A robot's tool shaft turns freely but is lifted by a rack and an air cylinder beside it; this bracket joins the three. Datum: shaft axis, at the lower face of the shaft's bearings; x forward, y left, z up. The bearing pair is 47 mm across and 24 mm high, with a 38 mm locknut, 8.2 mm high, beneath it. A retainer above needs four M4 threads on a 56 mm circle. The rack stands at x = −60 with its foot at z = 14 and its back at y = 31, where it has M5 threads at z = 24 and 38. The cylinder's M8 stud comes down at (−81, −32), its shoulder at z = 14. The rack pushes with up to 680 N, the cylinder with 144 N. At the top of the stroke the arm's underside is at z = 56 above the rack. It moves at 2.8 m/s. 400 a year.

Three offset axes and a need for low mass suit a casting: A356, sand-cast solid, aged to T6, milled at its seats and painted. Cutting it from billet would turn most of the metal into chips.

A round bowl holds the bearings in a 47 mm bore, 26 mm deep. Below them a 41 mm hole lets the locknut turn, and the bowl ends 10 mm down, so the nut is shielded.

An 8 mm web joins bowl, rack and stud. Where it leaves the bowl it is about 72 mm wide, and the rack's push bends it with 680 × 27 / 768 = 24 MPa, even without the rib beneath; the cylinder adds 144 × 48 / 768 = 9 MPa. The rack stands on the web, against an 8 mm lug that rises to z = 46 and takes two M5 screws. Lug face and bearing bore are cut in one set-up, so that rack and shaft run parallel.

The model, in FreeCAD:

```python
"""Travelling bracket. The origin is on the shaft's axis, 50 mm below the brief's datum: the bearings' lower face is at z = 50."""

import math
import FreeCAD as App
import Part
from FreeCAD import Vector

PITCH = {3: 0.5, 4: 0.7, 5: 0.8, 6: 1, 8: 1.25, 10: 1.5, 12: 1.75}  # ISO 261 coarse threads
CLEAR = {3: 3.4, 4: 4.5, 5: 5.5, 6: 6.6, 8: 9}  # ISO 273 clearance holes
LEAD_IN = 0.5


def polar(r, angle):
    return r * math.cos(math.radians(angle)), r * math.sin(math.radians(angle))


def circle_of(count, d, start=0):
    return [polar(d / 2, start + 360 * k / count) for k in range(count)]


OUTER_LENGTH = 350
RACK_X = OUTER_LENGTH - 60
CYLINDER_AT = (269, -32)
RACK_RIB_BACK = 31
RACK_FOOT = 64
BOWL_R, BOWL_BOTTOM, BOWL_PARTING, BOWL_TOP, BOWL_DRAFT, WEB_BOTTOM = 33, 40, 60, 76, 2, 56
LUG_BACK = 39
LUG_TOP = 96
ROD_AT = (CYLINDER_AT[0] - OUTER_LENGTH, CYLINDER_AT[1])
BEARING_SEAT = 50
RETAINER_TAPS = circle_of(4, 56, 45)
SHAFT_BEARING = (25, 32, 47, 12)
RACK_TAPS = [(0, 74), (0, 88)]


def outline(*corners, z=0, inset=0):
    """A polygon, anticlockwise, with its sides moved in by `inset`; a corner (u, v, r) is rounded."""
    points = [Vector(c[0], c[1], z) for c in corners]
    bends = []
    for k, c in enumerate(corners):
        before = (points[k] - points[k - 1]).normalize()
        after = (points[(k + 1) % len(points)] - points[k]).normalize()
        turn = math.atan2(before.cross(after).z, before.dot(after))
        p = points[k] + (after - before) * (inset / math.sin(turn))
        if len(c) > 2:
            r = c[2] - math.copysign(inset, turn)
            half = abs(turn) / 2
            reach = r * math.tan(half)
            middle = p + (after - before).normalize() * (r / math.cos(half) - r)
            bends.append((p - before * reach, middle, p + after * reach))
        else:
            bends.append((p,))
    edges = []
    for k, bend in enumerate(bends):
        edges.append(Part.LineSegment(bends[k - 1][-1], bend[0]).toShape())
        if len(bend) > 1:
            edges.append(Part.Arc(*bend).toShape())
    return Part.Wire(edges)


def oblong(x0, x1, y0, y1, z):
    return outline((x0, y0), (x1, y0), (x1, y1), (x0, y1), z=z)


def slab(plan, start, end, taper=0):
    inset = abs(end - start) * math.tan(math.radians(taper))
    return Part.makeLoft([outline(*plan, z=start), outline(*plan, z=end, inset=inset)], True, True)


def turned(*profile):
    face = Part.Face(outline(*profile))
    face.rotate(Vector(0, 0, 0), Vector(1, 0, 0), 90)
    return face.revolve(Vector(0, 0, 0), Vector(0, 0, 1), 360)


def tap(d, x, y, level, depth):
    # the drill goes on under a blind thread
    core, extra = d / 2 - PITCH[d] / 2, 3 * PITCH[d]
    thread = Part.makeCylinder(d / 2, depth, Vector(x, y, level - depth))
    return [thread, Part.makeCylinder(core, depth + extra, Vector(x, y, level - depth - extra))]


RACK_OFFSET = RACK_X - OUTER_LENGTH
WEB_PLAN = ((-8, 27), (-42, 42, 8), (-74, 42, 3), (-74, 0, 20), (-100, -26, 13), (-88, -51, 13), (-8, -27))
LUG_X = (RACK_OFFSET - 10, RACK_OFFSET + 8, RACK_OFFSET + 20)  # back, front at the top, toe of the gusset


def bracket_casting():
    top_r = BOWL_R - (BOWL_TOP - BOWL_PARTING) * math.tan(math.radians(BOWL_DRAFT))
    bowl = turned((0, BOWL_BOTTOM), (24, BOWL_BOTTOM, 3), (BOWL_R - 2.5, 50, 20), (BOWL_R, BOWL_PARTING), (top_r, BOWL_TOP), (0, BOWL_TOP))
    web_top = slab(WEB_PLAN, BOWL_PARTING, RACK_FOOT, taper=2)
    web_bottom = slab(WEB_PLAN, BOWL_PARTING, WEB_BOTTOM, taper=2)
    rib = Part.makeLoft([
        oblong(-26, -10, -2.5, 2.5, BOWL_BOTTOM + 5),
        oblong(-68, -9, -3.5, 3.5, WEB_BOTTOM),
    ], True, True)
    # lug for the rack
    lug = Part.makeLoft([
        oblong(LUG_X[0] - 1, LUG_X[2], RACK_RIB_BACK, LUG_BACK, BOWL_PARTING),
        oblong(LUG_X[0], LUG_X[1], RACK_RIB_BACK, LUG_BACK, LUG_TOP),
    ], True, True)
    return bowl.fuse(web_top).fuse(web_bottom).fuse(rib).fuse(lug).removeSplitter()


bracket = bracket_casting()

seat_r = SHAFT_BEARING[2] / 2
cutters = [
    Part.makeCylinder(seat_r, BOWL_TOP - BEARING_SEAT, Vector(0, 0, BEARING_SEAT)),
    Part.makeCone(seat_r, seat_r + LEAD_IN, LEAD_IN, Vector(0, 0, BOWL_TOP - LEAD_IN)),
    Part.makeCylinder(41 / 2, BEARING_SEAT - BOWL_BOTTOM, Vector(0, 0, BOWL_BOTTOM)),
]
for x, y in RETAINER_TAPS:
    cutters += tap(4, x, y, BOWL_TOP, 9)
cutters.append(Part.makeCylinder(CLEAR[8] / 2, RACK_FOOT - WEB_BOTTOM, Vector(*ROD_AT, WEB_BOTTOM)))
for _, z in RACK_TAPS:
    cutters.append(Part.makeCylinder(CLEAR[5] / 2, LUG_BACK - RACK_RIB_BACK, Vector(RACK_OFFSET, RACK_RIB_BACK, z), Vector(0, 1, 0)))

for cutter in cutters:
    bracket = bracket.cut(cutter)

result = bracket.removeSplitter()
Part.show(result)
```
